A cup gripper of about 0.9 kg, holding a 0.4 kg cup 126 mm off the axis, hangs from a robot's tool flange by this part. The flange face is z = 0, with the gripper below: it is an ISO 9409-1-50-4-M6 face with a Ø31.5 recess 6 mm deep, four M6 threads on Ø50 at 45° and every 90°, and a Ø6 pin at 90°. The gripper's shell has a Ø68 bore down to a ledge at z = −12 and four holes for countersunk M4 screws at z = −6, at −16°, 69°, 164° and 254°, while a servo's end stands at z = −13.5. Splashes reach it, and 200 are needed a year.

The servo ends only 1.5 mm below the shell's ledge, so nothing may stand out of the adapter's lower face. Its thickness of 12 mm is therefore split in two: 6 mm of counterbore hides each M6 head, and 6 mm of metal stays under it.

The part is a disc turned from 6061-T6 and painted black on its lower face only. Spigot, rim, upper face and all holes are masked: a coat of about 0.05 mm adds 0.1 mm to a diameter, and spigot and rim have only 0.04 mm of play. A Ø31.46 spigot, 4 mm high, centres it in the flange's recess, and a reamed hole takes the pin. The outside is Ø67.96, a sliding fit in the shell.

The shell is held by radial M4 threads at mid-thickness. Following the shell, three of them are 90° pattern positions and one stands 5° off, so the gripper goes on one way only. The threads lie at least 24° from the M6 counterbores and do not break into them.

The load is small: 0.4 × 9.81 × 0.126 = 0.5 N m from the cup. A Ø22 hole runs through the centre.

CAD program (build123d, mm):

```python
"""Gripper adapter."""

from collections import namedtuple
from math import cos, radians, sin
from build123d import *

SLIP = 0.04
LEAD_IN = 0.5
PITCH = {2: 0.4, 2.5: 0.45, 3: 0.5, 4: 0.7, 6: 1, 8: 1.25, 10: 1, 14: 1, 17: 1}
CLEAR = {2: 2.4, 2.5: 2.9, 3: 3.4, 4: 4.5, 6: 6.6, 8: 9}
ISO_RECESS = 31.5
ISO_CIRCLE = 50
GRIPPER_TURN = -16
SHELL_SCREW_Z = -6
ADAPTER_D = 68
ADAPTER_T = 12
SHELL_SCREWS = (0, 85, 180, 270)  # the one at 85 stands off the pattern, so that the shell goes on one way only
UP = Vector(0, 0, 1)
DOWN = Vector(0, 0, -1)
STANDING = (Align.CENTER, Align.CENTER, Align.MIN)


def polar(r, angle, z=0):
    return Vector(r * cos(radians(angle)), r * sin(radians(angle)), z)


Holes = namedtuple("Holes", "spots d depth kind through sink", defaults=("drilled", False, 0))


def spaced(count, first=0):
    return [first + k * 360 / count for k in range(count)]


def axial(circle, angles, z, way=UP):
    return [(polar(circle / 2, a, z), way) for a in angles]


def radial(d, angles, z):
    return [(polar(d / 2, a, z), polar(-1, a)) for a in angles]


def point(frame, at):
    return (frame * Pos(Vector(at))).position


def heading(frame, way):
    return point(frame, way) - frame.position


def tapped(spots, d, engaged):
    """Blind threads that run 1.6 pitches past the screw's tip."""
    return Holes(spots, d, engaged + 1.6 * PITCH[d], "tapped")


def drill_size(h):
    """Diameter and full depth of the drill that starts a hole."""
    if h.kind == "tapped":
        return round(h.d - PITCH[h.d] + 0.001, 2 if h.d < 3 else 1), h.depth + (3.7 if h.through else 1.6) * PITCH[h.d]
    if h.kind == "reamed":
        return round(h.d - (0.2 if h.d > 3 else 0.1), 1), h.depth + 0.6 + h.through
    return h.d, h.depth + 0.5 * h.through


def drill(patterns):
    for h in patterns:
        with Locations(*[Plane(at, z_dir=way) for at, way in h.spots]):
            Cylinder(h.d / 2, h.depth, align=STANDING, mode=Mode.SUBTRACT)
            if h.kind in ("tapped", "reamed") and not h.through:
                Cylinder(drill_size(h)[0] / 2, drill_size(h)[1], align=STANDING, mode=Mode.SUBTRACT)
            if h.sink:
                Cone(h.sink / 2, 1, h.sink / 2 - 1, align=STANDING, mode=Mode.SUBTRACT)


def half_section(corners):
    """Corners (diameter, z) of a turned shape; a third number chamfers that corner, or rounds it if negative."""
    with BuildSketch() as s:
        Polygon(*[(c[0] / 2, c[1]) for c in corners], align=None)
        for d, z, size in (c for c in corners if len(c) == 3):
            corner = s.vertices().sort_by_distance((d / 2, z, 0))[0]
            chamfer(corner, size) if size > 0 else fillet(corner, -size)
    return Plane.XZ * s.sketch


def turn(corners, frame=Location(), mode=Mode.ADD):
    revolve(frame * half_section(corners), Axis(frame.position, heading(frame, UP)), mode=mode)


def adapter_holes():
    return [Holes(axial(ISO_CIRCLE, spaced(4, 45), -ADAPTER_T), 11, 6, "flat"),
            Holes(axial(ISO_CIRCLE, spaced(4, 45), 6 - ADAPTER_T), CLEAR[6], ADAPTER_T - 6, through=True),
            Holes(axial(ISO_CIRCLE, [90], 0, DOWN), 6, 7, "reamed"),
            tapped(radial(ADAPTER_D, [a + GRIPPER_TURN for a in SHELL_SCREWS], SHELL_SCREW_Z), 4, 6.5)]


d, spigot = ADAPTER_D - SLIP, ISO_RECESS - SLIP  # mates with ISO 9409-1-50-4-M6
with BuildPart() as p:
    turn([(22, -ADAPTER_T, LEAD_IN), (d, -ADAPTER_T, LEAD_IN), (d, 0, LEAD_IN), (spigot, 0), (spigot, 4, LEAD_IN), (22, 4, LEAD_IN)])
    drill(adapter_holes())

result = p.part
```
